An air cylinder's rod is a hexagon, 10 ±0.01 mm across flats with 0.8 mm corner radii, polished stainless steel. It needs a bearing that also keeps it from turning.

- Seat: bore 15 H7 in an aluminium cover, 12 mm deep to a shoulder, with a lead-in from 15.6 mm over the first 1.1 mm. Nothing else may stop the bearing from turning in it.
- Rod turn: 1 degree either way at most, under 0.25 N m.
- Side load: 32 N at up to 0.8 m/s, 50 mm stroke.
- No oiling or greasing in service, -10 to 60 °C.
- 10,000 a year.

A long hexagonal hole to hundredths of a millimetre, at 10,000 a year and never oiled again, points to powder metal. Bronze is pressed round a hexagonal core, sintered, sized by a smooth punch and filled with oil. The hole is never cut, so its pores stay open.

The outside is ground to 15.06, a press fit in the 15 mm seat. Twist asks only 250 / 7.5 = 33 N of grip there. Pressing in closes the hole, so it is made 10.055 across flats and held to 10.04 by a mandrel. That 0.04 mm of play, acting 2.4 mm from the middle of a flat, lets the rod turn about 0.5 degrees.

The wall is 1.85 mm at the corners, thick enough to fill evenly with powder. Spread over one flat, the side load is about 0.6 MPa. Both ends have the same 0.4 mm chamfers with narrow lands for the punches, so the guide fits either way round.

The part in FreeCAD (millimetres):

```python
"""Rod guide. Chamfered inside and outside, alike at both ends; each chamfer ends in a land for the punch."""

import math

import FreeCAD as App
import Part
from FreeCAD import Vector

EDGE = 0.3  # broken edges
GUIDE_SEAT_D = 15
GUIDE_L = 12
ROD_AF, ROD_CORNER = 10, 0.8  # ISO 691 spanner 10
GUIDE_D, GUIDE_PLAY = GUIDE_SEAT_D + 0.06, 0.055  # pressed in on a sizing mandrel, it closes to 0.04 of play
GUIDE_LAND, GUIDE_CHAMFER = 0.15, 0.4


def half_section(points):
    """A face in the XZ plane from (diameter, z) points, to be revolved."""
    corners = [Vector(d / 2, 0, z) for d, z in points]
    return Part.Face(Part.makePolygon(corners + corners[:1]))


def rod_section(gap=0):
    """The rod's hexagon with its rounded corners, larger by gap on each side."""
    def polar(radius, angle):
        return Vector(radius * math.cos(math.radians(angle)), radius * math.sin(math.radians(angle)), 0)

    r = ROD_CORNER + gap
    centre_r = (ROD_AF / 2 - ROD_CORNER) / math.cos(math.radians(30))
    arcs = []
    for angle in range(30, 390, 60):
        centre = polar(centre_r, angle)
        arcs.append([centre + polar(r, angle + turn) for turn in (-30, 0, 30)])
    edges = []
    for i, (start, middle, end) in enumerate(arcs):
        edges.append(Part.Arc(start, middle, end).toShape())
        edges.append(Part.LineSegment(end, arcs[(i + 1) % 6][0]).toShape())
    return Part.Wire(edges)


d = GUIDE_D
gap = GUIDE_PLAY / 2

land_d, land_gap = GUIDE_D - 2 * GUIDE_LAND, GUIDE_PLAY / 2 + GUIDE_LAND
half = [(0, 0), (land_d - 2 * EDGE, 0), (land_d, GUIDE_CHAMFER), (d, GUIDE_CHAMFER), (d, GUIDE_L / 2), (0, GUIDE_L / 2)]
guide = half_section(half).revolve(Vector(0, 0, 0), Vector(0, 0, 1), 360)
guide = guide.cut(Part.Face(rod_section(gap)).extrude(Vector(0, 0, GUIDE_L)))
guide = guide.cut(Part.makeLoft(
    [rod_section(land_gap + EDGE), rod_section(land_gap).translated(Vector(0, 0, GUIDE_CHAMFER))], True))
guide = guide.fuse(guide.mirror(Vector(0, 0, GUIDE_L / 2), Vector(0, 0, 1)))

result = guide
Part.show(result)
```
